- Hangs a boat's deck tray from a plastic cross pipe. The pipe belongs to a cemented frame and may not be drilled.
- Datum: the pipe's axis. The pipe is 42 mm outside.
- Beside it, at the same level, runs a timber 42 mm high, with faces 26 and 44 mm from the axis. It has an upright 5.5 mm bolt hole at 35 mm.
- Pipe and timber positions can be off by about a millimetre, yet the tray must not rattle.
- A shelf's edge lies 20 mm to one side of the bolt's centre line.
- At the bow, a box stands on the tray just beyond the timber and moves with it. Its wall is 45 mm from the axis and begins 13 mm above the axis's level.
- Worst load: 55 N downward from the timber, when someone leans on the bow.
- Rain and pond spray.
- Make 20 a year.

The pipe can't be drilled, so a strip wraps round it and its two legs clamp the timber with one M5 bolt. The strip is laser-cut from 2 mm aluminium 5052-H32 and rolled to a U. This alloy bends well and stands wet air without paint.

Pipe and timber are both 42 mm high, so the legs run straight from one to the other. They end 42 mm from the axis, 2 mm short of the timber's far face, with 3 mm corner radii.

The bolt holes are slots, 8.5 x 5.5 mm. They give 1.5 mm of movement either way, so each saddle can be drawn tight on its pipe before the bolt is tightened.

The box at the bow sets that length. Legs flush with the timber would end 1 mm from the box, so with the timber 1 mm too near the pipe the upper leg would touch it, and with the timber 1.5 mm too near it would be 0.5 mm in the way. Legs of 42 mm keep 1.5 mm clear even then, and 2.75 mm of metal beyond each slot.

The strip is 20 mm wide and stays 10 mm from the shelf. If one leg took the whole load, 55 N x 35 mm over 13.3 mm³ would give 144 MPa, below the alloy's yield of about 190 MPa. In service both legs share it.

CAD program (FreeCAD, mm):

```python
"""Saddle. A U of strip round the cross pipe, which lies along y; its legs point to +x."""

import FreeCAD as App
import Part
from FreeCAD import Vector

POST_X = 260
ARCH_D = 42
TRAY_L = 468
BATTEN_T = 18
BATTEN_X = (TRAY_L - BATTEN_T) / 2
SADDLE_W = 20
SADDLE_T = 2
SADDLE_LEG = 42  # ends short of the timber's far face, to clear the box at the bow
SADDLE_CORNER = 3
SADDLE_BOLT, SADDLE_SLOT = POST_X - BATTEN_X, 8.5  # the slot lets each saddle be drawn tight on its pipe
M5_CLEAR = 5.5

r_in = ARCH_D / 2
r_out = r_in + SADDLE_T
y = -SADDLE_W / 2
outer = Part.Arc(Vector(0, y, r_out), Vector(-r_out, y, 0), Vector(0, y, -r_out)).toShape()
lower = Part.makePolygon([
    Vector(0, y, -r_out),
    Vector(SADDLE_LEG, y, -r_out),
    Vector(SADDLE_LEG, y, -r_in),
    Vector(0, y, -r_in),
])
inner = Part.Arc(Vector(0, y, -r_in), Vector(-r_in, y, 0), Vector(0, y, r_in)).toShape()
upper = Part.makePolygon([
    Vector(0, y, r_in),
    Vector(SADDLE_LEG, y, r_in),
    Vector(SADDLE_LEG, y, r_out),
    Vector(0, y, r_out),
])
profile = Part.Wire([outer] + lower.Edges + [inner] + upper.Edges)
part = Part.Face(profile).extrude(Vector(0, SADDLE_W, 0))

corners = [
    e for e in part.Edges
    if abs(e.CenterOfMass.x - SADDLE_LEG) < 1e-6 and abs(e.BoundBox.ZLength - SADDLE_T) < 1e-3
]
part = part.makeFillet(SADDLE_CORNER, corners)

r = M5_CLEAR / 2
x1 = SADDLE_BOLT - SADDLE_SLOT / 2 + r
x2 = SADDLE_BOLT + SADDLE_SLOT / 2 - r
z = -ARCH_D
slot = Part.Wire([
    Part.LineSegment(Vector(x1, -r, z), Vector(x2, -r, z)).toShape(),
    Part.Arc(Vector(x2, -r, z), Vector(x2 + r, 0, z), Vector(x2, r, z)).toShape(),
    Part.LineSegment(Vector(x2, r, z), Vector(x1, r, z)).toShape(),
    Part.Arc(Vector(x1, r, z), Vector(x1 - r, 0, z), Vector(x1, -r, z)).toShape(),
])
part = part.cut(Part.Face(slot).extrude(Vector(0, 0, 2 * ARCH_D)))

result = part
Part.show(result)
```
